The door of our extractor folds down 87° and must stay wherever it is let go. It weighs 2.9 kg, with its centre of mass 134 mm from the hinge axis. Two friction hinges hold 0.5 N m each; your spring must carry the rest, with little torque when the door is shut.

In mm, with the door shut: x from the centre, y back from the door's face, z up from the bench. The hinge axis is at y 14.5, z 26.5, and the hinges' inner faces are at x ±170. An anchor on the door has an upright hole at x -165, y 16, from z 36.5 to 48.5; its inner end is at x -143. A fixed bar has a hole along y at x -139, z 43.5, from y 36 to 46. Both holes are bored 0.1 over your wire. The sill below reaches z 23.6 at y 16.

Ethanol may drip on it. Yearly need: 300.

Open, the door pulls with 2.9 x 9.81 x 0.134 = 3.8 N m. A wire twisted along the hinge line can carry that in the space available, but one run of 322 mm would be about twice as stiff as needed. So the wire turns back at the right in a bend of 8 mm radius, and two runs share the twist.

Together they are about 618 mm long. In 3.8 mm wire, twisted by 94°, they give 81,500 x 20.5 x 1.64 / 618 = 4,400 N mm. The legs also give, which leaves an estimated 4.1 N m. The bends see 32 x 4,100 / (π x 3.8³) = 761 MPa, under half the tensile strength of hard-drawn spring wire.

The legs stand 83° apart when free and 90° when fitted. Those 7° leave 0.3 N m with the door shut. The misfit to the door's weight is an estimated 0.65 N m at most, within the hinges' 1 N m.

The wire is bent cold and coated with zinc flake against drips. It clears the hinges by 3 mm.

The model, in build123d:

```python
"""Torsion spring. A hairpin along the hinge line, whose two runs share the twist of the opening door; it carries the door's weight within 0.65 N m."""

from build123d import *

RIGHT = (1, 0, 0)
THIN = 1
BASE_Z = 10
BASE_T = 10
FLOOR = BASE_Z + BASE_T
DOOR_T = 9
TRIM_TAB = (169, 36)
HINGE_R = 5.5
HINGE = Vector(0, DOOR_T + HINGE_R, FLOOR + THIN + HINGE_R)
ANCHOR_S = 12
ANCHOR_L = 26
ANCHOR_END = 4
ANCHOR_Z = 42.5
TORSION_D = 3.8
TORSION_R = 8
TORSION = Vector(TRIM_TAB[0] - ANCHOR_END, DOOR_T + THIN + ANCHOR_S / 2, HINGE.Z + 1)
BAR_T = 10
DECK_FRONT = 34
DECK_LIP = 2
BAR_Y = DECK_FRONT + DECK_LIP + BAR_T / 2
TORSION_RETURN = Vector(ANCHOR_L - TORSION.X, TORSION.Y, TORSION.Z + 2 * TORSION_R)  # where the hairpin's upper run turns into the front bar
TORSION_PATH = [(-TORSION.X, TORSION.Y, ANCHOR_Z + ANCHOR_S / 2), (-TORSION.X, TORSION.Y, TORSION.Z),
                *[(TORSION.X - TORSION_R, TORSION.Y, z) for z in (TORSION.Z, TORSION_RETURN.Z)], tuple(TORSION_RETURN), (TORSION_RETURN.X, BAR_Y + BAR_T / 2, TORSION_RETURN.Z)]

with BuildPart() as spring:
    with BuildLine():
        FilletPolyline(*TORSION_PATH[:3], radius=TORSION_R)
        TangentArc(*TORSION_PATH[2:4], tangent=RIGHT)
        FilletPolyline(*TORSION_PATH[3:], radius=TORSION_R)
    with BuildSketch(Plane(TORSION_PATH[0])):
        Circle(TORSION_D / 2)
    sweep()

result = spring.part
```
